- The gas inlet of a tabletop stove, at the rear end of its steel gas tube.
- Datum: the tube's end face. The tube is 15.9 mm outside with a 1 mm wall, and the joint must be permanent and gas-tight.
- A rubber gas hose of 8 to 9 mm bore is pushed on by hand and held by a clamp.
- Gas: butane at 28 to 30 mbar, 0.05 litre a second with all burners full. Leak test at 150 mbar.
- The hose gets tugged and twisted in use.
- Outdoor damp. The tube is zinc plated after joining.
- 60,000 a year.

The joint to the tube is a weld, so the nipple is mild steel S235, turned and drilled from bar in one chucking. A 13.6 mm spigot, 4 mm long, enters the tube's 13.9 mm bore and centres the piece. The collar beside it has the tube's own diameter, which gives the seam two equal edges.

The hose end has three barbs of 10 mm on an 8.6 mm root, 6 mm apart. They stretch the hose by 1 to 2 mm, and each rises gently from the tip side and falls off steeply behind, so the hose goes on more easily than it comes off. The tip narrows to 8 mm to start the smallest hose.

A 6 mm bore passes 0.05 litre a second at under 2 m/s, so the pressure loss is negligible. It leaves a 1.3 mm wall under the barbs to resist the clamp.

CAD program (CadQuery, mm):

```python
"""Hose nipple. z = 0 is welded to the manifold's end; the spigot enters it."""

import cadquery as cq

PIPE_D = 15.875
PLUG_D = 13.6
PLUG_L = 4
NIPPLE_COLLAR, NIPPLE_BORE = 4, 6
BARB_D, BARB_ROOT, BARB_PITCH, BARB_COUNT, BARB_NECK = 10, 8.6, 6, 3, 6  # for LPG hose of 8 to 9 mm bore


def turned(points):
    """The solid of a profile of (radius, z) about z."""
    return cq.Workplane("XZ").polyline(points).close().revolve(360, (0, 0, 0), (0, 1, 0))


def barb_profile():
    """Radius and z of the hose end, from the collar to the tip."""
    root, crest = BARB_ROOT / 2, BARB_D / 2
    teeth = [NIPPLE_COLLAR + BARB_NECK + k * BARB_PITCH for k in range(BARB_COUNT)]
    return [(root, NIPPLE_COLLAR), *[p for z in teeth for p in ((root, z - 1), (crest, z), (crest, z + 0.5))], (root - 0.3, teeth[-1] + BARB_PITCH)]


barb, bore = barb_profile(), NIPPLE_BORE / 2

result = turned([(bore, -PLUG_L), (PLUG_D / 2, -PLUG_L), (PLUG_D / 2, 0), (PIPE_D / 2, 0), (PIPE_D / 2, NIPPLE_COLLAR), *barb, (bore, barb[-1][1])])
```
